Please design the body of a two-stage planetary gearbox that puts out 33 N m. Distances run from its rear face.

Both stages need a fixed ring gear: 66 teeth, module 0.5, shift -0.3, tips at 32 mm. First planets run at 0.1 to 8.1 mm, second planets at 20.1 to 35.1, and the second load it most. A 32 x 7 mm bearing sits at 42 to 49 and must be held both ways.

At the rear it enters a steel motor nose: 37 mm bore up to 5.5, then M39 x 1 from 7.1 to 13. Its rear face clamps a 1 mm thrust plate against the nose's floor. Fitters tighten that to 20 N m on the closed gearbox. At the front, a measuring barrel locks into the same ring teeth from 51 and bottoms at 61 with a 35 mm neck, sealed by a 1 mm O-ring. A nut pulls it in, with M42 x 1 at 57 to 62. The nut's plain skirt, 42.4 mm in bore, reaches back to 48. The full 33 N m of reaction passes to the barrel. We make 1,000 a year.

One tooth form is wanted by both stages and by the barrel, so I broach it straight through the bore up to 61 mm. That is one pass, with no joint between ring gear and housing. The body is turned from quenched and tempered 42CrMo4 and induction hardened only where the second planets run.

The 32 mm bearing sits directly on the tooth tips between two snap rings. Their grooves, 33.3 mm across, cut only into the teeth, whose roots lie at about 34 mm.

Outside, a 37 mm pilot centres the ring gear on the motor before the M39 x 1 thread pulls it tight. The body is 41 mm up to 46, which suits a 40-42 hook spanner. The nut's skirt slides over the M42 x 1 thread and the 40.4 mm relief behind it, and ends 2 mm short of the body. At the front, a 35 mm bore 5.5 mm deep takes the neck, with the O-ring's groove inside it.

For the 20 N m there are four 4.2 mm holes for a hook spanner's pin. They are 2 mm deep, which leaves 1.5 mm of steel over the tooth roots.

CAD program (CadQuery, mm):

```python
"""Gear housing. The ring gear is broached right through it. M39 x 1 goes into the nose, tightened to 20 N m by the spanner holes; M42 x 1 takes the ring nut.

Names that end in _Z are stations along the spindle, from the motor's rear face. The part's own z = 0 is its rear face, at station 207."""

import math
import cadquery as cq

NOSE_END_Z = 220
GEAR_D, GEAR_BODY_Z, GEAR_END_Z = 41, 224, 273.5
GEAR_HOLES, GEAR_HOLE_D, GEAR_HOLE_DEEP, GEAR_HOLE_Z = 4, 4.2, 2, 227.5  # for the pin of hook spanner DIN 1810 B 40-42
NECK_D = 35
EDGE, LEAD = 0.5, 0.3  # broken edges; small lead-ins
SLIP = 0.03  # a pilot is this much under its bore
BEARINGS = {"6804": (20, 32, 7)}  # bore, outside, width
CLIP_PLAY = 0.1  # a groove is this much wider than its clip
ORING_DEEP = 0.8
ORING_WIDE = 1.3
NOSE_FLOOR_Z = 206
NOSE_THREAD = 39
PILOT_D = 37
PILOT_END_Z = 212.5
MODULE = 0.5
BACKLASH = 0.03
RING, RING_TIP_D = (66, -0.3), 32  # teeth and profile shift; one ring gear serves both stages
SERRATION_D = MODULE * (RING[0] + 2 + 2 * RING[1])  # over the tips
THRUST_T = 1
GEAR_Z = NOSE_FLOOR_Z + THRUST_T
GEAR_BEARING_Z = 249
THREAD_PITCH, RELIEF = 1, 1.6  # the pitch of both threads; a relief is this much under its thread
NECK_Z, GEAR_SEAL_Z = 268, 268.6  # the barrel's neck bottoms in the gear housing
NUT_THREAD, GEAR_RELIEF_Z, GEAR_NUT_Z, GEAR_MOUTH_Z, GEAR_MOUTH_D = 42, 253, 263, 270, 38
SNAP_T = 1.5
GEAR_SNAP_GROOVE_D = 33.3


def polar(r, degrees):
    return r * math.cos(math.radians(degrees)), r * math.sin(math.radians(degrees))


def contour(origin, *corners):
    """A turned contour as (diameter, z) from its piece's origin. A corner is (diameter, station), or (diameter, station, chamfer)."""
    points = []
    for k, (d, z, *broken) in enumerate(corners):
        if not broken:
            points.append((d, z - origin))
            continue
        inward = -1 if k in (0, len(corners) - 1) and broken[0] > 0 else 1  # at an end face; a bore's chamfer is negative
        for other in (k - 1, k + 1):
            to_d, to_z = corners[other][:2] if 0 <= other < len(corners) else (d + inward, z)
            step = abs(broken[0]) / math.hypot((to_d - d) / 2, to_z - z)
            points.append((d + (to_d - d) * step, z + (to_z - z) * step - origin))
    return [(round(d, 3), round(z, 3)) for d, z in points]


def flank(teeth, shift, thicker, low, high):
    """Three points (radius, angle from the tooth's middle) of a 20 degree involute between two radii."""
    pressure, pitch = math.radians(20), MODULE * teeth / 2
    base = pitch * math.cos(pressure)
    involute = lambda a: math.tan(a) - a
    half = (MODULE * (math.pi / 2 + 2 * shift * math.tan(pressure)) + thicker) / (2 * pitch) + involute(pressure)
    low = max(low, base)
    return [(r, math.degrees(half - involute(math.acos(base / r)))) for r in (low, (low + high) / 2, high)]


def ring_room():
    """The outline of the room inside the ring gear, with a tooth on +x."""
    teeth, shift = RING
    (root, foot), (mid, mid_angle), (tip, tip_angle) = flank(teeth, shift, BACKLASH, RING_TIP_D / 2, (SERRATION_D + MODULE / 2) / 2)
    step = 360 / teeth
    outline = cq.Workplane("XY").moveTo(*polar(root, -foot))
    for middle in (k * step for k in range(teeth)):
        outline = (
            outline
            .threePointArc(polar(mid, middle - mid_angle), polar(tip, middle - tip_angle))
            .threePointArc(polar(tip, middle), polar(tip, middle + tip_angle))
            .threePointArc(polar(mid, middle + mid_angle), polar(root, middle + foot))
            .threePointArc(polar(root, middle + step / 2), polar(root, middle + step - foot))
        )
    return outline.close()


GEAR_BEARING_END_Z = GEAR_BEARING_Z + BEARINGS["6804"][2]
GEAR_THREAD_Z, GEAR_THREAD_END_Z = PILOT_END_Z + LEAD, NOSE_END_Z - EDGE
GEAR_OUT = contour(GEAR_Z, (PILOT_D - SLIP, GEAR_Z, EDGE), (PILOT_D - SLIP, GEAR_THREAD_Z), (NOSE_THREAD, GEAR_THREAD_Z + THREAD_PITCH), (NOSE_THREAD, GEAR_THREAD_END_Z),
                   (NOSE_THREAD - RELIEF, GEAR_THREAD_END_Z), (NOSE_THREAD - RELIEF, GEAR_BODY_Z), (GEAR_D, GEAR_BODY_Z, EDGE), (GEAR_D, GEAR_RELIEF_Z), (NUT_THREAD - RELIEF, GEAR_RELIEF_Z),
                   (NUT_THREAD - RELIEF, GEAR_NUT_Z), (NUT_THREAD, GEAR_NUT_Z), (NUT_THREAD, GEAR_MOUTH_Z, 0.8), (GEAR_MOUTH_D, GEAR_MOUTH_Z), (GEAR_MOUTH_D, GEAR_END_Z, LEAD))
GEAR_IN = contour(GEAR_Z, (RING_TIP_D, GEAR_Z, -EDGE), (RING_TIP_D, NECK_Z, LEAD), (NECK_D, NECK_Z), (NECK_D, GEAR_END_Z, -EDGE))
GEAR_SNAP_Z = (GEAR_BEARING_Z - SNAP_T, GEAR_BEARING_END_Z)
# diameter, z, width
GEAR_GROOVES = [*[(GEAR_SNAP_GROOVE_D, z - GEAR_Z, SNAP_T + CLIP_PLAY) for z in (GEAR_SNAP_Z[0] - CLIP_PLAY, GEAR_SNAP_Z[1])],
                (NECK_D + 2 * ORING_DEEP, GEAR_SEAL_Z - GEAR_Z, ORING_WIDE)]

housing = (
    cq.Workplane("XZ")
    .polyline([(d / 2, z) for d, z in [*GEAR_OUT, *reversed(GEAR_IN)]])
    .close()
    .revolve(360, (0, 0, 0), (0, 1, 0))
)

for d, z, width in GEAR_GROOVES:
    housing = housing.cut(cq.Workplane("XY", origin=(0, 0, z)).circle(d / 2).extrude(width))

housing = housing.cut(ring_room().extrude(NECK_Z - GEAR_Z))

spanner_hole = (
    cq.Workplane("YZ", origin=(GEAR_D / 2 - GEAR_HOLE_DEEP, 0, GEAR_HOLE_Z - GEAR_Z))
    .circle(GEAR_HOLE_D / 2)
    .extrude(2 * GEAR_HOLE_DEEP)
)
for k in range(GEAR_HOLES):
    housing = housing.cut(spanner_hole.rotate((0, 0, 0), (0, 0, 1), k * 360 / GEAR_HOLES))

result = housing
```
